- Keeps a shaft-mounted gearmotor from turning with its shaft.
- Datum: the output axis, on the gearbox's side face.
- The gearbox offers four M8 threads on a 110 circle, at 45° to the axes. Its hollow shaft, 56 across, stands 10 proud of the face.
- The anchor is a bonded rubber bush, 25 outside and 16 long, centred 160 to one side and 118 above the axis. The bush is pressed into this part. A fixed lug or a spacer bears on one end of the bush.
- Worst torque: 216 N m when the brake shuts, either way.
- Needed: three per vehicle, 120 a year, for damp indoor use.

The bush sits 199 mm from the axis, so 216 N m becomes 1.09 kN there. A flat arm 48 wide and 10 thick sees 1.09 kN × 129 mm/3,840 mm³ = 37 MPa where it leaves the round flange. S355 plate has plenty in hand, and the width leaves 11.5 mm of metal each side of the bush.

The flange is 140 across, enough to surround the bolt circle. A 66 mm hole clears the turning hollow shaft by 5 mm all round. At 10 mm the arm is thinner than the bush is long, so 3 mm of bush stands out on each face and the arm cannot rub on the lug.

The outline is laser cut from flat plate and the M8 holes are drilled. Only the bush's hole is reamed, since a press fit needs it, and it is masked when the arm is zinc plated.

The model, in CadQuery:

```python
"""Torque arm. Origin on the output axis at mid-thickness, 5 mm out from the gearbox's side face; y is up."""

import math
import cadquery as cq

PLATE = 10
GEAR_PCD = 110
ARM_BACK = 160
ARM_RISE = 118
ARM_BUSH_D = 25
CLEAR = {3: 3.4, 4: 4.5, 5: 5.5, 6: 6.6, 8: 9, 10: 11, 12: 13.5}

reach = math.hypot(ARM_BACK, ARM_RISE)
bar = (
    cq.Workplane("XY")
    .center(-ARM_BACK / 2, ARM_RISE / 2)
    .slot2D(reach + 48, 48, -math.degrees(math.atan2(ARM_RISE, ARM_BACK)))
    .extrude(PLATE / 2, both=True)
)
arm = (
    cq.Workplane("XY")
    .circle(GEAR_PCD / 2 + 15)
    .extrude(PLATE / 2, both=True)
    .union(bar)
    .faces(">Z")
    .workplane(origin=(0, 0, 0))
    .hole(66)
    .rarray(GEAR_PCD / math.sqrt(2), GEAR_PCD / math.sqrt(2), 2, 2)
    .hole(CLEAR[8])
    .pushPoints([(-ARM_BACK, ARM_RISE)])
    .hole(ARM_BUSH_D)
)

result = arm
```
